This panel closes the back of a welding machine's electrical cabinet, 800 wide and 260 high. Positions are as seen from behind, from the middle of the lower edge (x right, h up).

- M5 threads in the cabinet: x ±387.5 at h 22 and 236; x ±95 at h 11 and 249.
- Carries an 80 mm fan inside at x -265, h 100: four M4 screws on a 71.5 square, air passage 76 across.
- The cabinet's cooling air must pass through this panel, with more free area away from the fan than at it.
- A circuit breaker's nose, 36 wide and 42 high, comes through at x 171, h 140.
- An air fitting of 14 diameter comes through at x 348, h 185.
- Mains parts lie behind: no finger may enter, and air openings other than the fan's must shed drips.
- An earth strap from the cabinet ends on an M4 weld stud on the inside of this panel, at x 215, h 222.
- 300 a year, indoors.

Louvres decide the process. Away from the fan, plain slots would let drips in, and a laser can't raise a hood, but a turret punch cuts every hole and forms every louvre in one clamping of a 1.5 mm steel sheet. One tool makes all 21 louvres, each 70 long, in three columns of seven clear of fan and breaker. They open downward.

Each louvre leaves a gap 3.5 high, about 220 mm², so together they give some 4,700 mm². The fan's grille is nine slots 5 wide, cut to the 76 circle, with about 2,760 mm². Neither opening admits a finger.

The breaker's window is 38 x 47, and the air fitting has a 20 mm hole, 3 clear all round. The eight fixing holes are 6 mm for M5, since the cabinet behind is welded. The earth stud needs no hole and isn't in the model: it is welded on after punching and before painting, and the panel mustn't be fitted without it.

The model, in build123d:

```python
"""Rear cover. Drawn as seen from behind, so its x runs against the machine's."""

from build123d import *

SIDES = (-1, 1)  # left, right
WIDTH = 800
SHEET = 1.5
LOOSE_M5 = 6
CABINET_Z = 1040
CABINET_H = 260
UPRIGHT_FLANGE = 25
FLANGE_SCREW_X, FLANGE_SCREW_HS = (WIDTH - UPRIGHT_FLANGE) / 2, (22, 236)
LIP_SCREW_X, LIP_SCREW_H = 95, 11
PANEL_SCREWS = [(side * FLANGE_SCREW_X, h) for side in SIDES for h in FLANGE_SCREW_HS] + [(side * LIP_SCREW_X, LIP_SCREW_H) for side in SIDES]
COVER_SCREWS = PANEL_SCREWS + [(side * LIP_SCREW_X, CABINET_H - LIP_SCREW_H) for side in SIDES]
LOUVRE_L, LOUVRE_W, LOUVRE_H, LOUVRE_PITCH, LOUVRE_ROWS, LOUVRE_XS = 70, 12, 5, 22, 7, (-270, 0, 110)
GRILLE_D, GRILLE_SLOT, GRILLE_PITCH = 76, 5, 8
GRILLE_ROWS = [(k * GRILLE_PITCH, round((GRILLE_D**2 - (2 * k * GRILLE_PITCH) ** 2) ** 0.5)) for k in range(-4, 5)]  # height, length
INLET_HOLE, BREAKER_WINDOW = 20, (38, 47)
FAN_X = 265
FAN_H = 100
FAN_PITCH = 71.5
FAN_SCREWS = [(FAN_X + i * FAN_PITCH / 2, FAN_H + j * FAN_PITCH / 2) for i in SIDES for j in SIDES]
FILTER_X = -348
FILTER_Z = 1225
DIN_Z = 1180
BREAKER_X = -171
CLEARANCE = {3: 3.4, 4: 4.5, 5: 5.5, 6: 6.6, 8: 9}


def outline(points, plane=Plane.XZ):
    """A closed outline on that plane."""
    with BuildSketch(plane) as sketch:
        with BuildLine():
            Polyline(*points, close=True)
        make_face()
    return sketch.sketch


def louvre_hood():
    """The shape that the louvre tool raises: open at its lower edge, falling to the other three."""
    with BuildPart() as hood:
        extrude(outline([(-LOUVRE_W / 2, 0), (LOUVRE_W / 2, 0), (-LOUVRE_W / 2, LOUVRE_H)], Plane.YZ), LOUVRE_L / 2, both=True)
        half = LOUVRE_L / 2
        extrude(outline([(-half, 0), (half, 0), (half - LOUVRE_H, LOUVRE_H), (LOUVRE_H - half, LOUVRE_H)]), LOUVRE_W, both=True, mode=Mode.INTERSECT)
    return hood.part


hood = louvre_hood()
with BuildPart() as cover:
    with BuildSketch():
        Rectangle(WIDTH, CABINET_H, align=(Align.CENTER, Align.MIN))
        with Locations(*COVER_SCREWS):
            Circle(LOOSE_M5 / 2, mode=Mode.SUBTRACT)
        with Locations(*[(-x, h) for x, h in FAN_SCREWS]):
            Circle(CLEARANCE[4] / 2, mode=Mode.SUBTRACT)
        for rise, length in GRILLE_ROWS:
            with Locations((-FAN_X, FAN_H + rise)):
                SlotOverall(length, GRILLE_SLOT, mode=Mode.SUBTRACT)
        with Locations((-FILTER_X, FILTER_Z - CABINET_Z)):
            Circle(INLET_HOLE / 2, mode=Mode.SUBTRACT)
        with Locations((-BREAKER_X, DIN_Z - CABINET_Z)):
            Rectangle(*BREAKER_WINDOW, mode=Mode.SUBTRACT)
    extrude(amount=SHEET)
    for z, mode in ((SHEET, Mode.ADD), (0, Mode.SUBTRACT)):
        with Locations(*[(-x, CABINET_H / 2, z) for x in LOUVRE_XS]), GridLocations(0, LOUVRE_PITCH, 1, LOUVRE_ROWS):
            add(hood, mode=mode)

result = cover.part
```
